Please design the seal between a robot's connector plate and its cast base. Grinding dust and weld spatter must stay out, and the inside may carry traces of grease.

Measure from the centre of the opening. The base has a machined face with a window of 192 × 136 mm, corners of 10 mm radius. The steel plate over it measures 224 × 176 mm, with 8 mm corners, and is 6 mm thick. Six M5 screws pass through at x = −103, 0 and 103, y = ±78. The sockets' cables fill the window, so nothing may stand into it.

The plate comes off now and then for repairs, and the seal should survive that. We build 400 robots a year.

Both faces are flat and the screws are up to 156 mm apart, so the seal must make up for a little bow in the plate. A flat rubber sheet does that without a groove in the casting. NBR withstands the grease.

The sheet is 1 mm thick and is squeezed to about 0.85 mm. Its outline follows the plate, and its opening follows the window. That leaves bands 16 mm wide at the sides and 20 mm above and below.

The screws pass through 5.5 mm holes, which also hold the gasket in place during fitting. The narrowest strip, between a corner hole and the outer edge, is 6.2 mm.

One stroke of a steel-rule die cuts outline, window and holes together. Such a die is cheap enough for 400 a year.

CAD program (build123d, mm):

```python
"""Plate gasket."""

import math
from types import SimpleNamespace as Sizes
from build123d import *

def grid(xs, ys):
    return [(x, y) for x in xs for y in ys]


def oblong(x0, x1, y0, y1, radius):
    return [(x0 + radius, y0 + radius, radius), (x1 - radius, y0 + radius, radius), (x1 - radius, y1 - radius, radius), (x0 + radius, y1 - radius, radius)]


def tangents(circles, grow=0):
    """An outline is a band laid anticlockwise round circles (x, y, r); r < 0 is a hollow corner. Gives each straight run: start, end, outward angle."""
    runs = []
    for (ax, ay, ar), (bx, by, br) in zip(circles, circles[1:] + circles[:1]):
        out = math.atan2(by - ay, bx - ax) - math.acos((ar - br) / math.hypot(bx - ax, by - ay))
        nx, ny = math.cos(out), math.sin(out)
        runs.append(((ax + (ar + grow) * nx, ay + (ar + grow) * ny), (bx + (br + grow) * nx, by + (br + grow) * ny), out))
    return runs


CLEAR = {3: 3.4, 4: 4.5, 5: 5.5, 6: 6.6, 8: 9, 10: 11, 12: 13.5, 16: 18}
GASKET = Sizes(thick=1, fitted=0.85)  # flat rubber under a cover
BASE_WINDOW = oblong(-96, 96, -68, 68, 10)
PANEL_W = 224
PANEL_H = 176
PANEL_SCREWS = grid((-103, 0, 103), (-78, 78))


def outline(circles, grow=0):
    """The face inside a band round the circles."""
    if len(circles) == 1:
        (x, y, r), = circles
        return Face(Wire([Edge.make_circle(r + grow, Plane((x, y, 0)))]))
    runs, edges = tangents(circles, grow), []
    for (x, y, r), (_, start, before), (end, onward, after) in zip(circles, runs[-1:] + runs, runs):
        middle = before + ((after - before) % math.tau - math.tau * (r < 0)) / 2
        edges += [Edge.make_three_point_arc(start, (x + (r + grow) * math.cos(middle), y + (r + grow) * math.sin(middle)), end), Edge.make_line(end, onward)]
    return Face(Wire(edges))


shape = RectangleRounded(PANEL_W, PANEL_H, 8)
thickness = GASKET.thick
screws = PANEL_SCREWS
screw = 5
window = outline(BASE_WINDOW)

with BuildPart() as piece:
    with BuildSketch():
        add(shape)
        if window:
            add(window, mode=Mode.SUBTRACT)
        with Locations(*screws):
            Circle(CLEAR[screw] / 2, mode=Mode.SUBTRACT)
    extrude(amount=thickness)

result = piece.part
```
